Two jaws of a hand cutter pivot on two bolts, and the cut tries to force those bolts apart. This part ties them together on the front side; a second strap behind the jaws takes the other half of the load.

Take the datum midway between the bolts, on the face toward the jaws. The bolts stand at Y = +18 and -18. Each arrives through its jaw with a plain 8.96 mm shank that runs 1.2 mm past the datum face, then a 0.3 mm cone and an M8 x 0.75 thread. The bolt's tip lies 8 mm past the datum face. The part must hold the bolts axially, with about 2 kN of snugging force, and guide their shanks.

Each bolt pulls outward on this part with 11 kN. A 4.76 mm rod is cut with its centre 15 mm ahead of the bolt line, so stay within 12.5 mm on that side. Used outdoors. Quantity: 50,000 a year.

This is a tension link with two threaded eyes. A flat blank does the job, so I stamp it from 5 mm C45 strip, 24 mm wide and 55 mm long with crowned ends. Half the width is 12 mm, which keeps it clear of the work.

Each hole starts as a 9 mm bore, 2 mm deep, so the bolt's plain shank enters and its cone ends inside. The remaining 3 mm is tapped M8 x 0.75. The fine pitch gives four turns in that length, enough for 2 kN.

Across a hole the section is 15 x 2 + 16 x 3 = 78 mm², so 11 kN gives 141 MPa on average. The eye's edge sees several times that, hence hardening to 38 HRC. The shank's 1.2 mm of contact is short; the thread has to share the side load. Tumbling breaks the edges and blackening finishes it.

CAD program (CadQuery, mm):

```python
"""Front strap."""

import cadquery as cq

JAW_PIVOT = (0, 18)
STRAP_BOLT_D = 8
STRAP_BORE = 9
STRAP_W, STRAP_L, STRAP_T, STRAP_CROWN = 24, 55, 5, 3.3
PILOT_BORE = 2


def strap_plate(hole):
    y = STRAP_L / 2 - STRAP_CROWN
    return (
        cq.Workplane("XY")
        .moveTo(-STRAP_W / 2, -y)
        .lineTo(-STRAP_W / 2, y)
        .threePointArc((0, STRAP_L / 2), (STRAP_W / 2, y))
        .lineTo(STRAP_W / 2, -y)
        .threePointArc((0, -STRAP_L / 2), (-STRAP_W / 2, -y))
        .close()
        .pushPoints([(0, -JAW_PIVOT[1]), (0, JAW_PIVOT[1])])
        .circle(hole / 2)
        .extrude(STRAP_T)
    )


bores = (
    cq.Workplane("XY")
    .pushPoints([(0, -JAW_PIVOT[1]), (0, JAW_PIVOT[1])])
    .circle(STRAP_BORE / 2)
    .extrude(PILOT_BORE)
)

result = strap_plate(STRAP_BOLT_D).cut(bores)
```
